This piece runs the length of a deck in a tube rack. In the upper decks it separates rows of tubes; in the base deck two of them, with axes 5.8 mm apart, carry the cones of five tubes, each 0.22 N when full. Heights are from the plane of the deck frame's wire axis, and y is from mid-length. The frame's short sides are 3.2 mm steel wire at y = ±61.75. Steel cross wires, 1.6 mm thick, pass over the piece with their axes 2.1 mm up; the outermost is at y = ±40.9. Both neighbours must be joined to it, and the bench is 2.1 mm below the datum plane. Nothing may stick out past the frame's outer face by more than 0.5 mm. The rack is steam sterilised, frozen and washed. Yearly need: 140,000.

The piece has to pass under the cross wires yet end on top of the frame. At this quantity I don't want a bending operation, so it is S355 wire, straightened and cut. Its ends bend up when the welding electrodes press the grid onto the frame.

Crossed wires sink 0.3 mm into each other in the weld, so the middle runs 0.8 mm above the datum plane. Each end rises at 5 degrees through a 120 mm radius that starts at about y = 41.6, just past the last cross wire's axis, and finishes level with the frame's outer face.

A diameter of 1.6 mm is enough. One wire's share of five tubes is 0.55 N, and over the full 123.5 mm span that bends it down by 0.2 mm at most. The cross wires keep the cones from spreading the pair. The end edges are broken by 0.2 mm to remove the burr and let the later epoxy coat cover them.

The part in OpenSCAD (millimetres):

```openscad
// Long wire. As welded: level under the cross wires, rising at each end onto the frame.
// z = 0 is the axis of the level middle, 0.8 above the plane of the frame's wire axis.

$fn = 96;

HEAVY = 3.2;  // frames and posts
LIGHT = 1.6;  // long wires and cross wires
EDGE_BREAK = 0.2;  // takes the burr off the light wires' ends, for the coat and for gloves
GRID_SET_DOWN = 0.3;  // drawn as overlap
FRAME_L = 123.5;
LONG_L = FRAME_L + HEAVY;
CROSS_RISE = (HEAVY + LIGHT) / 2 - GRID_SET_DOWN;
LONG_RISE = CROSS_RISE - LIGHT + GRID_SET_DOWN;
SAG_ANGLE = 5;  // the grid's whole bow is drawn in these ends
SAG_R = 120;

knee = FRAME_L / 2 - (CROSS_RISE / cos(SAG_ANGLE) - LONG_RISE) / tan(SAG_ANGLE);
end = LONG_L / 2;
slope_l = (end - knee) / cos(SAG_ANGLE);  // knee to wire end, along the slope
tangent_l = SAG_R * tan(SAG_ANGLE / 2);  // knee to either end of the bend
eps = 0.01;

module level_wire() {
    rotate([90, 0, 0])
        cylinder(h = 2 * (knee - tangent_l + eps), d = LIGHT, center = true);
}

module bend() {
    translate([0, knee - tangent_l, SAG_R])
        rotate([0, 90, 0])
            rotate_extrude(angle = SAG_ANGLE, $fn = 720)
                translate([SAG_R, 0])
                    circle(d = LIGHT, $fn = 96);
}

// Straight rising end, with its edge broken
module rising_end() {
    r = LIGHT / 2;
    translate([0, knee, 0])
        rotate([SAG_ANGLE - 90, 0, 0])
            rotate_extrude()
                polygon([
                    [0, tangent_l - eps],
                    [r, tangent_l - eps],
                    [r, slope_l - EDGE_BREAK],
                    [r - EDGE_BREAK, slope_l],
                    [0, slope_l]
                ]);
}

union() {
    level_wire();
    for (side = [0, 1])
        mirror([0, side, 0]) {
            bend();
            rising_end();
        }
}
```
